In the trip actuator a ring magnet holds a plunger in against its spring, until a pulse in the winding lets it go and the breaker opens. We need the fixed core between magnet and plunger, 2,000 a year.

Measure along the axis from the yoke's outer rear face:

- The magnet, 18 mm outside, 8 mm bore, lies from 2.5 to 5.5 mm.
- A non-magnetic cup of 7.53 mm diameter comes through it, ends at 7.3 mm and centres the core.
- The winding's bobbin starts at 9.5 mm and has a 10.1 mm bore.
- The plunger, 10 mm in diameter, must seat at 20 mm.
- A spring of 5.3 mm outside diameter runs from the cup to the plunger and pushes with 22 N.

The yoke's side wall is 11.5 mm from the axis, and flux must not leak into it. The magnet supplies an estimated 79 µWb. The hold must clearly exceed the spring's push, also when warm.

Holding force grows as the same flux is squeezed through a smaller face, so the core is a funnel for flux. Its flange, 18 mm across and 4 mm thick, covers the magnet. A 10 mm barrel leads from there through the bobbin to the plunger.

The spring needs a 5.6 mm bore. With the rim's 0.2 mm chamfer, that leaves a ring face of 48 mm². The flux density is 79 / 48 = 1.65 T and the pull 1.65² x 48e-6 / (2 x 1.257e-6) = 52 N, over twice the spring's 22 N. Warmth and any gap at the face reduce it, which is still to be tested.

A counterbore of 7.6 mm, 2 mm deep, fits over the cup and runs 0.2 mm past its end, so the flange rests on the magnet. The flange stays 2.5 mm from the yoke's side.

Low-carbon 11SMnPb30 conducts flux well and turns easily from bar. The core is zinc plated.

The part in OpenSCAD (millimetres):

```openscad
// Actuator core. Its flange lies on the magnet, and gathers the flux into the ring face that holds the plunger.

$fn = 96;

ACTUATOR_CORE_L = 20;
ACTUATOR_YOKE_T = 2.5;
ACTUATOR_D = 10;
SPRING_CUP_D = 7.5;
MAGNET_D = 18;
MAGNET_T = 3;
CORE_FLANGE_Z = [ACTUATOR_YOKE_T + MAGNET_T, ACTUATOR_YOKE_T + MAGNET_T + 4];
eps = 0.01;

// Revolves a profile of [radius, z] about z.
module lathe(corners) {
    rotate_extrude() polygon(corners);
}

// Turns a stepped shaft along z, each step [diameter, up to z], with chamfered ends.
module shaft(start, steps, edge = 0.4) {
    last = len(steps) - 1;
    r = steps[last][0] / 2;
    end = steps[last][1];
    lathe([
        [0, start],
        [steps[0][0] / 2 - edge, start],
        for (i = [0 : last]) each [
            [steps[i][0] / 2, i == 0 ? start + edge : steps[i - 1][1]],
            [steps[i][0] / 2, i == last ? end - edge : steps[i][1]]
        ],
        [r - edge, end],
        [0, end]
    ]);
}

low = CORE_FLANGE_Z[0];
high = CORE_FLANGE_Z[1];

difference() {
    shaft(low, [[MAGNET_D, high], [ACTUATOR_D, ACTUATOR_CORE_L]], edge = 0.2);
    translate([0, 0, low - eps])
        cylinder(d = 5.6, h = ACTUATOR_CORE_L - low + 2 * eps);
    translate([0, 0, low - eps])
        cylinder(d = SPRING_CUP_D + 0.1, h = (high - low) / 2 + eps);
}
```
